Two of these on one shaft drive the belts of a small tote conveyor.
- Belt: T10, 25 wide, wrapped half round; 160 mm of travel per turn. Strips beside the belt guide its edges.
- Shaft: 12 diameter, with a 4 × 4 × 20 parallel key standing 1.5 proud, centred under the belt.
- A spacer ring, 17 outside, bears on the outer face, 15 from the belt's middle. Inboard the shaft is free.
- The pulley must not creep along the shaft.
- Torque up to 9 N m, in both directions, possibly all on one pulley.
- Dry, indoors, 75 rpm.
- 80 a year.

A travel of 160 mm per turn at a 10 mm pitch means 16 teeth. Cutting teeth for 80 pulleys a year isn't worthwhile when toothed aluminium bar can be bought, so I saw it to length, face it and bore it in soft jaws.

The width is 30 mm, 2.5 more than the belt on each side. It needs no flanges, because the strips guide the belt.

The bore is 12.02 mm with a broached keyway. If one pulley takes all 9 N m, the key pushes with 9,000 / 6 = 1,500 N on about 16 × 1.5 mm, or 62 MPa, well within 6061-T6.

An M4 set screw presses on the key and stops the pulley creeping. Its hole starts in the floor of a tooth gap, and a 12 mm screw ends 2.4 mm below that floor, clear of the belt's teeth.

The part in build123d (millimetres):

```python
"""Drive pulley."""

import math
from functools import cache
from build123d import *

LEAD_IN = 0.5
BELT_TEETH = 16
PULLEY_W = 30
PULLEY_D = 49.05
SHAFT_D = 12
X = Vector(1, 0, 0)
Z = Vector(0, 0, 1)
LOW = (Align.CENTER, Align.CENTER, Align.MIN)
CUT = Mode.SUBTRACT
SIDES = (-1, 1)


def facing(point, way, across=None):
    """The place at point whose z points along way."""
    return Plane(origin=point, x_dir=across, z_dir=way).location


def block(x, y, z, mode=Mode.ADD):
    """A box between limits; a single number stands for -n to n."""
    spans = [sorted(s) if isinstance(s, tuple) else (-s, s) for s in (x, y, z)]
    with Locations(tuple((a + b) / 2 for a, b in spans)):
        Box(*(b - a for a, b in spans), mode=mode)


def pegs(points, way, d, length, mode=Mode.ADD):
    with Locations(*[facing(p, way) for p in points]):
        Cylinder(d / 2, length, align=LOW, mode=mode)


def drill(points, way, d, depth):
    pegs(points, way, d, depth, CUT)


def seat(point, way, d, depth):
    """A bore with a lead-in."""
    with Locations(facing(point, -way)):
        CounterSinkHole(d / 2, d / 2 + LEAD_IN, depth, 90)


def outline(points, radii=0):
    """A closed outline; radii: one for all corners, or one for each."""
    area = sum(a[0] * b[1] - b[0] * a[1] for a, b in zip(points, points[1:] + points[:1]))
    with BuildSketch() as face:
        Polygon(*(points if area > 0 else points[::-1]), align=None)
        for point, r in zip(points, radii if isinstance(radii, list) else [radii] * len(points)):
            if r:
                fillet(face.vertices().sort_by_distance(point)[0], r)
    return face.sketch


def pulley_points():
    """The section of T10 toothed bar: grooves 2.6 deep, drawn at 54 degrees for the bar's 50, the first on x."""
    r, mouth, floor, deep = PULLEY_D / 2, 3.3, 2.1, 2.6
    edge, land = math.sqrt(r * r - mouth * mouth), math.pi / BELT_TEETH
    groove = [(edge, -mouth), (r - deep, -floor), (r - deep, floor), (edge, mouth), (r * math.cos(land), r * math.sin(land))]
    return [(x * math.cos(a) - y * math.sin(a), x * math.sin(a) + y * math.cos(a)) for a in (2 * k * land for k in range(BELT_TEETH)) for x, y in groove]


SHAFT_KEY, HUB_KEYWAY = (4, 20, 2.5), SHAFT_D / 2 + 1.8  # DIN 6885: width, length, depth in the shaft


@cache
def make_drive_pulley():
    with BuildPart() as pulley:
        extrude(outline(pulley_points()), PULLEY_W / 2, both=True)
        for s in SIDES:
            seat((0, 0, s * PULLEY_W / 2), Z * -s, SHAFT_D + 0.02, PULLEY_W / 2)
        block((0, HUB_KEYWAY), SHAFT_KEY[0] / 2, PULLEY_W, CUT)
        drill([(0, 0, 0)], X, 4, PULLEY_D)
    return pulley.part


result = make_drive_pulley()
```
